Under a drone's granule hopper is a flat deck with a gate. We need the housing below it, which keeps grain and water off the drive.

Datum: the spinner shaft's axis and the deck's underside; x forward, depths downward. The deck's outline has corners at (112, ±24), (40, ±62), (-48, ±62) and (-96, ±30), rounded 28, and screw pilots, 3.4 wide and 15 deep, at (±40, ±48).
- Gate bed: a steel plate with its underside at depth 6.1 and 3 mm holes at (-34, 0) and (40, ±16)
- Grain outlets: two 80 degree sectors, radius 21 to 47, centred on ±y
- Shaft bearing: 8 x 16 x 5, from depth 21.5 to 26.5, loaded with 130 N by the belt; the shaft runs on down to the spinner
- Pulleys at x 0 and 82.5 down to depth 21.3, belt between
- Circuit board: underside at depth 19, screws at (-60, ±23)
- Cable gland, 12 mm, at the rear
- A flat fender ring, 2 thick, is fixed below, at depth 29

30,000 a year; daily wash.

So many seats at different depths suit one moulding that opens straight down. PA6-GF30 is stiff enough for the bearing and doesn't rust.

It is a tray with 2.5 walls that follows the deck's outline. Two chutes rise from its floor to the gate bed, so the grain passes through without entering the drive's room, and the belt runs between them. Three pegs locate the bed, and two posts carry the board.

Four columns stand at the deck's pilots. Screws of 4.2 x 45 go up through fender and columns and bite about 14 into the deck, so one set of screws holds both case and fender.

A moulded bore isn't round enough for a small bearing. The seat is therefore moulded undersize and bored to 15.93 for a press fit. The gland's hole lies across the pull and is drilled. The rim is bedded in sealant, and the seal needs a test under the hose. That bead alone leaves other ways in for water: up the screw holes to the columns' tops, and between the chutes and the gate bed. So the tops of the columns and chutes, which are about 2 wide all round, get a bead too before the case is closed. The shaft's hole has a gap of 0.3 all round, with only the bearing's own seals behind it, so a rubber V-ring for an 8 mm shaft goes on from below, before the spinner, and runs against the floor's underside. It takes about 3 of the 11 between the floor and the spinner's hub. The gate slides between felts, which can let water seep through, so the test must also hose up the chutes.

The model, in build123d:

```python
"""Spreader case. z points up, and the deck's underside is at z 134.

The rim and the tops of columns and chutes are bedded in sealant; a V-ring on the shaft runs against the floor's underside.
"""

from collections import namedtuple
from math import cos, radians, sin, tan
from build123d import *

Bore = namedtuple("Bore", "at along d depth thread ream", defaults=(0, False))
X, Y, Z = Vector(1, 0, 0), Vector(0, 1, 0), Vector(0, 0, 1)
BOTH = (1, -1)
PITCH = {3: 0.5, 4: 0.7, 5: 0.8, 6: 1.0, 8: 1.25}
CLEAR = {3: 3.4, 4: 4.5, 5: 5.5, 6: 6.6, 8: 8.2}
PILOT = 2.3
POST_HOLE = 8.6
DRAFT = 1
WALL = 2.5
DRIVER_BOARD = ((36, 56), [(-2, y * 23) for y in BOTH])
DECK_Z = 134
BASE_Z = 105
CASE_PLAN = [(112, 24), (40, 62), (-48, 62), (-96, 30)]
GATE_T = 2
WIPER_GAP = 1.3
BED_T = 1.5
GATE_Z = DECK_Z - WIPER_GAP - GATE_T
BED_Z, BED_PINS, BED_HOLE = GATE_Z - WIPER_GAP - BED_T, ((-34, 0), (40, 16), (40, -16)), 3
WINDOW = (21, 47, 80)  # inner and outer radius, angle
SPINNER_BEARING = (8, 10.6, 16, 5)  # 688: bore, inner ring, outside, width
CASE_SCREWS = [(x * 40, y * 48) for x in BOTH for y in BOTH]
SPINNER_SEAT = SPINNER_BEARING[2] - 0.07
SPREADER_BOARD_AT = (-58, 0, BASE_Z + 10)


def point(frame, *xyz):
    return (frame * Pos(Vector(*xyz))).position


def way(frame, direction):
    return point(frame, direction) - frame.position


def facing(at, z_dir, x_dir=None):
    return Plane(Vector(at), x_dir=x_dir, z_dir=Vector(z_dir)).location


def polar(r, angle, z=0):
    return Vector(r * cos(radians(angle)), r * sin(radians(angle)), z)


def normal(azimuth, elevation):
    return polar(cos(radians(elevation)), azimuth, sin(radians(elevation)))


def outline(points, radius=0, plane=Plane.XY):
    points = [tuple(p)[:2] for p in points]
    if sum(a[0] * b[1] - a[1] * b[0] for a, b in zip(points, points[1:] + points[:1])) < 0:
        points.reverse()
    with BuildSketch(plane) as sketch:
        Polygon(*points, align=None)
        if radius:
            fillet(sketch.vertices(), radius)
    return sketch.sketch


def level(z, x=0, y=0):
    return Plane((x, y, z), x_dir=X, z_dir=Z)


def turned(profile, at=Pos(), mode=Mode.ADD):
    """Revolves (r, z) points about the z axis of a place."""
    revolve(outline(profile, plane=Plane(at * Plane.XZ.location)), Axis(at.position, way(at, Z)), mode=mode)


def rod(a, b, d, d_end=None):
    a, b = Vector(a), Vector(b)
    plane, length = Plane(a, z_dir=b - a), (b - a).length
    return Solid.make_cone(d / 2, d_end / 2, length, plane) if d_end else Solid.make_cylinder(d / 2, length, plane)


def boss(root, tip, d, draft=DRAFT):
    """A drafted boss or core pin, d across at its tip."""
    return rod(root, tip, d + 2 * (Vector(tip) - Vector(root)).length * tan(radians(draft)), d)


def cut(*solids):
    add(list(solids), mode=Mode.SUBTRACT)


def drill(bores):
    for b in bores:
        r = (b.d - PITCH[b.d] if b.thread else b.d) / 2
        mouth = [(b.d / 2, 0), (b.d / 2, b.thread), (r, b.thread)] if b.thread else [(r, 0)]
        turned([(0, 0), *mouth, (r, b.depth), (0, b.depth + 0.6 * r)], facing(b.at, b.along), Mode.SUBTRACT)


def case_plan(z, inset=0):
    with BuildSketch(level(z)) as sketch:
        add(outline(CASE_PLAN + [(x, -y) for x, y in CASE_PLAN[::-1]], 28))
        if inset:
            offset(amount=-inset)
    return sketch.sketch


def windows(z, grow=0):
    """The two sector outlets for the grain."""
    inner, outer, angle = WINDOW
    with BuildSketch(level(z)) as sketch:
        Circle(outer + grow)
        Circle(inner - grow, mode=Mode.SUBTRACT)
        apex = Y * (-grow / sin(radians(angle / 2)))
        add(outline([apex, apex + polar(90, 90 - angle / 2), apex + polar(90, 90 + angle / 2)]), mode=Mode.INTERSECT)
        fillet(sketch.vertices(), 3 + grow)
    return [sketch.sketch, sketch.sketch.rotate(Axis.Z, 180)]


LOWER_BEARING_Z = BASE_Z + WALL
GLAND = facing((CASE_PLAN[-1][0], 0, DECK_Z), normal(180, -2), Y) * Pos(0, 14, 0)
CASE_BORES = [Bore(GLAND.position, way(GLAND, -Z), 12.2, WALL + 1)]


def case_moulding():
    seat, (shaft, ring, _, width) = SPINNER_SEAT - 0.6, SPINNER_BEARING
    with BuildPart() as part:
        extrude(case_plan(DECK_Z), BASE_Z - DECK_Z, taper=2)
        fillet(part.edges().group_by(Axis.Z)[0], 3)
        extrude(case_plan(DECK_Z, WALL), LOWER_BEARING_Z - DECK_Z, taper=2, mode=Mode.SUBTRACT)
        for chute, window in zip(windows(BASE_Z, 3.4), windows(BED_Z, 1)):
            extrude(chute, BED_Z - BASE_Z, taper=DRAFT)
            extrude(window, BASE_Z - BED_Z, taper=DRAFT, mode=Mode.SUBTRACT)
        for p in BED_PINS:
            add([boss((*p, BASE_Z + 1), (*p, BED_Z), 4.2, 0.5), boss((*p, BED_Z), (*p, BED_Z + BED_T - 0.3), BED_HOLE - 0.3, 3)])
        top = LOWER_BEARING_Z + width
        add(boss((0, 0, BASE_Z), (0, 0, top), seat + 2 * WALL))
        turned([(0, top), (seat / 2 + 0.7, top), (seat / 2, top - 0.7), (seat / 2, LOWER_BEARING_Z), (ring / 2 + 1, LOWER_BEARING_Z),
                (shaft / 2 + 0.3, LOWER_BEARING_Z - 1), (shaft / 2 + 0.3, BASE_Z), (0, BASE_Z)], mode=Mode.SUBTRACT)
        for p in CASE_SCREWS:
            add(boss((*p, BASE_Z), (*p, DECK_Z), 8.6, 0.5))
            cut(boss((*p, DECK_Z), (*p, BASE_Z), CLEAR[4], 0.5))
        for p in (Vector(SPREADER_BOARD_AT) + Vector(hole) for hole in DRIVER_BOARD[1]):
            add(boss((p.X, p.Y, BASE_Z), p, 6))
            cut(rod(p, p - Z * POST_HOLE, PILOT))
    return part.part


moulding = case_moulding()
z = LOWER_BEARING_Z
bores = CASE_BORES

with BuildPart() as part:
    add(moulding)
    cut(rod((0, 0, z), (0, 0, z + SPINNER_BEARING[3]), SPINNER_SEAT))
    drill(bores)

result = part.part
```
